The counterweight of a drilling rig is a steel case filled with concrete, and this part is its flat rear wall, 40 a year. It closes the space between two rounded corners whose straight edges are 2580 mm apart, and between a floor and a lid 1490 mm apart; the concrete is poured in one go before the lid is on. Afterwards the wall is the rig's tail, out in the weather and open to knocks on site.

The neighbours set the outline, a plain rectangle of 2580 x 1490 mm, so the choice left is the thickness. The pour decides it. Fresh concrete 1.49 m deep presses on the foot of the wall with at most 2400 x 9.81 x 1.49 = 35 kPa.

I ignore any help from the corners and treat the wall as a cantilever from the floor. The moment is 35 x 1.49² / 6 = 13 kN m per metre of width. In 20 mm plate that is 195 MPa, safely below the 345 MPa at which S355 of that thickness yields. In 12 mm it would be 541 MPa, and the wall would then depend on its corners not to yield.

Strength alone does not keep the wall flat, because the concrete sets against whatever shape the plate has taken. A metre's width of 20 mm plate has a stiffness of 140 kN m², so the same cantilever leans out by 35 x 1.49⁴ / (30 x 140) = 0.041 m, or 41 mm, at the top. The corners reduce that, but I have not worked out by how much. So before the pour, four steel bars must be tacked across the open top, from this wall to the case's front wall, and stay there until the concrete has set. They hold 35 x 1.49 / 10 = 5.2 kN per metre of width, and leave a bulge of about 3 mm. With the bars, 12 mm plate would not yield either: the moment at the floor falls to 35 x 1.49² / 15 = 5.2 kN m per metre, or 216 MPa. But it would bulge by 3 x (20 / 12)³ = 14 mm, so the wall stays at 20 mm.

It is S355, plasma-cut, welded along all four edges and painted with the case. It has no holes, so nothing leaks through it during the pour.

The model, in FreeCAD:

```python
"""Weight back."""

import FreeCAD as App
import Part
from FreeCAD import Vector

WEB = 20
WEIGHT_W = 2980
WEIGHT_H = 1490
WEIGHT_R = 200

t = WEB

width = WEIGHT_W - 2 * WEIGHT_R

result = Part.makeBox(width, WEIGHT_H, t, Vector(-width / 2, 0, 0))
Part.show(result)
```
